A wheel-bay door under a drone's nacelle swings through 90° on a small gear motor. This part joins the motor's shaft to the door.

Measured from the hinge axis:
- The door's plastic wall, 0.9 mm thick, stands 8.6 mm to one side at the axis's height, and leans away to 9.4 mm at 8 mm below it. Its upper edge is 1 mm above the axis.
- The shaft lies on the axis. It is 4 mm across with two flats 3 mm apart, upright when the door is shut, and enters by 11.5 mm; the motor's face stays 0.5 mm clear.
- The nacelle's skin, 55 mm in radius, passes 8.3 mm from the axis, on the wall's side and 44° above level, and must not be touched.

The motor gives 0.5 N m, and 0.8 N m at its peak. No screw may show inside the bay or pierce the thin wall. The part sits outdoors in the airstream. 48 a year.

With a wall of 0.9 mm and no screws allowed, the lug has to be bonded, so it has a broad foot. It covers about 9 mm of the wall's height and 12 mm of its length. At 0.8 N m the pull at the foot's edge is 800 / (12 × 8.8² / 6), about 5 MPa, which asks for a tough adhesive and a test.

The wall alone is too weak. Even if 40 mm of its length shares that moment, it bends at 800 / (40 × 0.9² / 6), about 150 MPa, and such a plastic yields near 40. The door's designer is therefore asked for a strap of 6061-T6 aluminium, 12 mm wide and 2 mm thick, bent to the door's section and bonded inside it from edge to edge behind the foot, with the same tough adhesive. At 800 / (12 × 2² / 6), 100 MPa against a yield near 240, the strap holds. The foot is as long as the strap is wide, so the moment passes straight through the wall between them.

The shaft turns the lug through a double-D hole, 4.15 mm across with flats 3.15 mm apart, so no pin or clamp is needed. But its play lets the lug rock 3.4° each way, almost 5 mm at the door's far edge, 82 mm from the axis. The shaft is therefore bonded in with epoxy when the door is fitted, and the door is held shut until it sets; at 0.8 N m the glue's shear is 800 / (2π × 2² × 11.5), about 3 MPa. To change the motor, the lug is cut off the door and a new one bonded on. The lug is 12 mm thick to use the shaft's whole length.

Round the hole is a 5 mm radius. That leaves almost 3 mm of material beside the shaft and 3.3 mm of air to the nacelle. The foot's upper corner comes closest, at just under 2 mm with the door shut, and swings away as it opens. Resin printing holds the small flats well, and the shape is one plain outline. At 48 a year, a mould is not worth its price.

The model, in CadQuery:

```python
"""Driven door lug."""

import cadquery as cq

MAIN_DOOR = ((-511, 37, -86, 2, -42, 2.6, 2.6, 0.05), (-400, 37, -87, 3, -42, 2.6, 2.6, 0.05), (-250, 37, -85, 1, -42, 2.6, 2.6, 0.05), (-101, 37, -78, -6, -42, 2.6, 2.6, 0.05))
MAIN_DOOR_AXIS = (45.5, -44)
DOOR_LUG_T = 12


def double_d(d, flats):
    return (
        cq.Workplane("XY")
        .circle(d / 2)
        .extrude(DOOR_LUG_T, both=True)
        .intersect(cq.Workplane("XY").box(flats, 2 * d, 4 * DOOR_LUG_T))
    )


def door_pin_hole(driven):
    """Two flats for the motor's shaft, which is bonded in with epoxy, or a round hole for the door's other lug, which turns on a 4 mm pin."""
    return double_d(4.15, 3.15) if driven else cq.Workplane("XY").circle(2.15).extrude(DOOR_LUG_T, both=True)


def make_main_door_lug(driven):
    """Bonded on the door's wall. From the hinge axis, X runs away from the wall and Y up, with the door shut; Z runs along the axis, from the lug's middle."""
    wall = MAIN_DOOR[0][1] - MAIN_DOOR_AXIS[0]
    foot = (
        cq.Workplane("XY")
        .polyline([(wall + 0.1, 0.8), (wall - 0.5, -8), (-4, -8), (2.3, -4.4), (0, 0.8)])
        .close()
        .extrude(DOOR_LUG_T / 2, both=True)
    )
    return (
        cq.Workplane("XY")
        .circle(5)
        .extrude(DOOR_LUG_T / 2, both=True)
        .union(foot)
        .cut(door_pin_hole(driven))
    )


result = make_main_door_lug(True)
```
